To raise a mower's cutting deck, an electric actuator turns a 20 mm steel shaft through a pair of these cranks, one on each side of its 20 mm wide eye. The eye's 8 mm pin lies 90 mm from the shaft's axis, and the pair swings about 34 degrees either way from upright. The actuator gives 1,500 N, shared by the two, and may stall at that force. With two actuators to a mower, 1,600 are needed a year, all working in grass dust and damp.

Each crank takes half of 1,500 N at its pin. That is 750 N x 80 mm = 60 N m just above the shaft. The plate is about 37 mm wide there and 5 thick, which gives 53 MPa, low for S235. The pin presses on its hole with 750 / (8 x 5) = 19 MPa.

The bending falls toward the pin, so the outline tapers from 39 mm at the shaft to 24 mm at the pin. A flat laser-cut blank needs no bend here. It is symmetric, so one part serves all four places either way round.

The 20.3 mm hole slides over the shaft, where the crank is welded in a jig. The pin's hole is 8.3 mm and is left as cut, because the pin swings slowly and seldom.

The part in OpenSCAD (millimetres):

```openscad
// Actuator crank.

$fn = 180;

CRANK = 90;
CRANK_T = 5;
CROSS_SHAFT_D = 20;
PIN_D = 8;

// half width, end and corner radius of the outline at the shaft and at the pin
SHAFT_END = [21, -20, 19];
PIN_END = [11, CRANK + 11, 10];

eps = 0.01;

// angle by which each flank leans in towards the pin
lean = atan2(SHAFT_END[0] - PIN_END[0], PIN_END[1] - SHAFT_END[1]);

// The two rounded corners of one end; angle is the one inside the corner,
// inward is the direction along y into the plate.
module corners(end, angle, inward) {
    u = end[0];
    v = end[1];
    radius = end[2];
    for (side = [-1, 1])
        translate([side * (u - radius / tan(angle / 2)), v + inward * radius])
            circle(r = radius);
}

module outline() {
    hull() {
        corners(SHAFT_END, 90 - lean, 1);
        corners(PIN_END, 90 + lean, -1);
    }
}

module hole(place, diameter) {
    translate(place)
        cylinder(d = diameter, h = CRANK_T + 2 * eps, center = true);
}

difference() {
    linear_extrude(height = CRANK_T, center = true)
        outline();
    hole([0, 0], CROSS_SHAFT_D + 0.3);
    hole([0, CRANK], PIN_D + 0.3);
}
```
